Each motor of a 70 g quadcopter hangs from an arm and needs a housing below it that also serves as the landing foot. Origin on the motor's axis at floor level, x away from the body, z up, in mm.

- Motor can: 8.5 diameter, z 3.5 to 23.5, held at its top by the arm. It gives off about 1 W and needs air; its lower end must be steadied.
- Arm head: underside of its lid at z 18.7. Its hollow neck is open below at z 9.9 from x −15.7 and must be closed. It has 1.1 walls and widens outside from 9.4 at x −15.7 to 11.6 at x −8.2. Its end face, which meets the housing, runs from x −7.8 at z 9.9 through x −7.5 at z 16.6 to x −5 at z 18.7. A 1.1 bore at x −10.6 takes a 1.4 mm screw.
- A rubber pad under the can has a 2 mm locating stud at x 2.
- Two 0.8 mm leads leave the can's lower end and rise into the neck.
- Guard pegs, 2 mm, come down to z 17, 6.8 from the axis: one outboard through the lid, one beside the housing, left or right depending on the corner.
- One foot may land first, at 1 m/s.

200,000 a year.

A cup that slides up over the motor does both jobs: it closes the neck and it is the foot. I mould it in ABS with 1.1 mm walls. The outboard wall leans out by 14.8°, so that at the top it passes outside the guard's peg. The sides stay narrow enough for the other peg to stand beside them.

For cooling there are three windows: 6 × 9.8 mm in each side and one 5 mm wide at the outboard end. Two ribs below the side windows steady the can.

A tongue 1.1 mm thick runs inward under the neck, closes it below the leads and takes the single screw. On its own the tongue would be weak where it meets the cup, so gussets run along it up to z 13.9. They also centre it in the neck. A 2.1 mm hole in the floor places the pad. Strength in a hard landing is still to be tested.

The model, in CadQuery:

```python
"""Pod."""

from math import radians, tan
import cadquery as cq

WALL = 1
FINE_DRAFT = 0.6  # ribs, bosses and deep walls
PLAY = 0.1
CORNER_R = 0.3  # inside corners
MOTOR_X = 41
MOTOR_D = 8.5
CLEAR_D = 1.6
ARM_Z = 9.9
NECK_X, NECK_W, NECK_TOP = 25.3, 9.4, 17.9
STEP_X = 33.2
LID_X = 35.6
LID_TOP = 19.7
POD_SCREW_X = 30.4
POD_W, POD_HEEL, POD_TOE, POD_SLOPE = 11.2, -5.7, 4.5, 14.8
POD_WALL = 1.1
POD_TOP = LID_TOP - WALL
POD_SEAM = [(STEP_X, ARM_Z), (STEP_X + 0.3, NECK_TOP - 1.3), (LID_X + 0.4, POD_TOP)]
WINDOW_AT, WINDOW_L, WINDOW_Z, WINDOW_H = -1.3, 6, 6.5, 9.8
END_WINDOW_W, END_WINDOW_Z, END_WINDOW_H = 5, 5, 9.5
GUSSET_X, GUSSET_END, GUSSET_Z = 27.4, 34.8, 13.9  # they stiffen the tongue and centre it in the neck
STUD_AT = 2
STUD_D = 2


def lean(height, angle=FINE_DRAFT):
    return height * tan(radians(angle))


def outline(plane, points, offset=0):
    return cq.Workplane(plane).workplane(offset=offset).polyline(points).close()


def head_plan(z, end, inset=0):
    """The plan of the neck, which widens into the pod's lid."""
    neck, lid = NECK_W / 2 - inset, POD_W / 2 + 0.2 - inset
    side = [(NECK_X + inset - MOTOR_X, neck), (STEP_X - 0.4 - MOTOR_X, lid), (end - MOTOR_X, lid)]
    return outline("XY", [(x, -y) for x, y in side] + side[::-1], z)


def pod_section(inset):
    """The pod seen from its end; it widens upward."""
    half = POD_W / 2 - inset
    return outline("YZ", [(-half, 0), (half, 0), (half + lean(LID_TOP), LID_TOP), (-half - lean(LID_TOP), LID_TOP)])


def heel(z):
    return POD_HEEL + (step - POD_HEEL) * z / tongue_z


def toe(z):
    return POD_TOE + lean(z, POD_SLOPE)


step, neck, wall, tongue_z = STEP_X - MOTOR_X, NECK_X - MOTOR_X, POD_WALL, ARM_Z - POD_WALL
pod = (
    outline("XZ", [(POD_HEEL, 0), (POD_TOE, 0), (toe(POD_TOP), POD_TOP), (heel(POD_TOP), POD_TOP)])
    .extrude(POD_W, both=True)
    .intersect(pod_section(0).extrude(20, both=True))
    .edges().filter(lambda e: e.Center().z < POD_TOP - 1)
    .fillet(0.5)
)
seam = [(x - MOTOR_X, z) for x, z in POD_SEAM]
pod = pod.cut(
    outline("XZ", [(neck, ARM_Z), *seam, (seam[-1][0], LID_TOP), (neck, LID_TOP)]).extrude(POD_W, both=True)
)

# the tongue that closes the neck
tongue = head_plan(tongue_z, STEP_X + 1.4, 0.15).extrude(wall).edges("|Z").edges("<X or >X").fillet(0.8)
pod = pod.union(tongue)

room = (
    outline("XZ", [
        (heel(wall) + wall, wall),
        (toe(wall) - wall, wall),
        (toe(LID_TOP) - wall, LID_TOP),
        (neck, LID_TOP),
        (neck, ARM_Z),
        (heel(ARM_Z) + wall, ARM_Z),
    ])
    .extrude(POD_W, both=True)
    .intersect(pod_section(wall).extrude(20, both=True))
    .edges().filter(lambda e: e.BoundingBox().zmin < 2 * wall)
    .fillet(CORNER_R)
)
pod = pod.cut(room)

tip, end, knee = GUSSET_X - MOTOR_X, GUSSET_END - MOTOR_X, step - 0.4
wide, narrow = POD_W / 2 - wall + PLAY, NECK_W / 2 - wall + PLAY / 2
outer = [(end, wide), (knee, wide), (tip, narrow)]
splay = (wide - narrow) / (knee - tip)
# the inner side bends at the knee: a splayed leg and a straight one
splayed = [(tip, narrow - wall), (end, wide - wall + splay * (end - knee))]
straight = [(tip, wide - wall), (end, wide - wall)]
gusset = (
    outline("XY", splayed + outer, tongue_z)
    .extrude(GUSSET_Z - tongue_z, taper=FINE_DRAFT)
    .union(outline("XY", straight + outer, tongue_z).extrude(GUSSET_Z - tongue_z, taper=FINE_DRAFT))
    .intersect(
        outline("XZ", [
            (tip - 1, ARM_Z - 0.5),
            (step + 0.5, ARM_Z - 0.5),
            (step + 0.5, GUSSET_Z),
            (knee, GUSSET_Z),
            (tip - 1, ARM_Z),
        ]).extrude(POD_W, both=True)
    )
)
pod = pod.union(gusset).union(gusset.mirror("XZ"))

# their roots in the corners
at_seam = step + (seam[1][0] - step) * (GUSSET_Z - ARM_Z) / (seam[1][1] - ARM_Z)
roots = (
    outline("XZ", [(step, ARM_Z), (end + 0.1, WINDOW_Z - 2), (end, GUSSET_Z), (at_seam, GUSSET_Z)])
    .extrude(POD_W / 2 - wall / 2, both=True)
    .cut(pod_section(2 * wall + PLAY).extrude(20, both=True))
)
pod = pod.union(roots)

# ribs that steady the can
ribs = (
    cq.Workplane("XY", origin=(0, 0, wall))
    .pushPoints([(0, side * (MOTOR_D / 2 + 0.38)) for side in (-1, 1)])
    .rect(1.2, 0.8)
    .extrude(WINDOW_Z - wall - 0.3, taper=FINE_DRAFT)
)
pod = pod.union(ribs)

window = (
    cq.Workplane("XY", origin=(WINDOW_AT, 0, WINDOW_Z + WINDOW_H / 2))
    .box(WINDOW_L, 2 * POD_W, WINDOW_H)
    .edges("|Y")
    .fillet(0.6)
)
pod = pod.cut(window)

half, window_top = END_WINDOW_W / 2, END_WINDOW_Z + END_WINDOW_H
end_window = (
    outline("YZ", [
        (-half, END_WINDOW_Z),
        (half, END_WINDOW_Z),
        (half + lean(END_WINDOW_H), window_top),
        (-half - lean(END_WINDOW_H), window_top),
    ], 3)
    .extrude(8)
    .edges("|X")
    .fillet(0.5)
)
pod = pod.cut(end_window)

pod = pod.cut(cq.Workplane("XY", origin=(POD_SCREW_X - MOTOR_X, 0, tongue_z)).circle(CLEAR_D / 2).extrude(wall))
pod = pod.cut(cq.Workplane("XY", origin=(STUD_AT, 0, 0)).circle((STUD_D + PLAY) / 2).extrude(wall))

result = pod
```
